- The upper leg of a cornet's tuning slide, where the mouthpipe's bore is still narrow. 500 a year.
- Datum: the mouth of the fixed mouthpipe. Its sliding seat is 11.2 mm in bore and 56 mm deep; behind the seat the air way is 10.4 mm wide.
- Outside the datum the leg is soldered into a ferrule of 12.05 mm bore. It may enter 4 mm; there the crook follows, 12 mm outside and 11 mm in bore.
- Slides by hand, greased, and must seal and hold by friction. It is drawn right out for cleaning.
- A parallel leg 40 mm away runs in its own tube.
- Wet breath; the seat is brass.

The air way should go on from the mouthpipe at the same width, so the bore is 10.4 mm throughout; the step to 11 mm comes at the crook. In an 11.2 mm seat that leaves little metal: the leg is 11.16 mm outside, 0.04 mm under its seat, with a wall of 0.38 mm. I choose nickel silver for this; it is stiffer than brass, resists wet breath, and doesn't gall in a brass seat.

The leg runs in 55 mm, which leaves 1 mm before the seat's end, so the ferrule's face and not the leg's tip stops the slide. Outside the datum it steps up to 12 mm for 4 mm, to fill the ferrule.

It starts as drawn tube of the larger size, and the running length is ground for the fit. The tip is relieved by 0.1 mm over the last 0.5 mm, to lead it in.

The model, in OpenSCAD:

```openscad
// Leadpipe leg. Runs in its sleeve over the length of the stocking; the rest has the crook's diameter.

$fn = 96;

PIPE_D = 12;  // leadpipe and large crooks
SLIDE_PLAY = 0.04;  // a leg's play in its sleeve
LEG_TIP = 0.1;  // and its lead-in
LEAD_LEG_BORE = 10.4;
LEAD_SLEEVE = 11.2;
FERRULE_L = 8;
TUNING_LEG_L = 55;

sleeve = LEAD_SLEEVE;
bore = LEAD_LEG_BORE;
stocking = TUNING_LEG_L;

r = (sleeve - SLIDE_PLAY) / 2;
end = -TUNING_LEG_L;
step = stocking - TUNING_LEG_L;

rotate_extrude()
    polygon([
        [bore / 2, end],
        [r - LEG_TIP, end],
        [r, end + 0.5],
        [r, step],
        [PIPE_D / 2, step],
        [PIPE_D / 2, FERRULE_L / 2],
        [bore / 2, FERRULE_L / 2],
    ]);
```
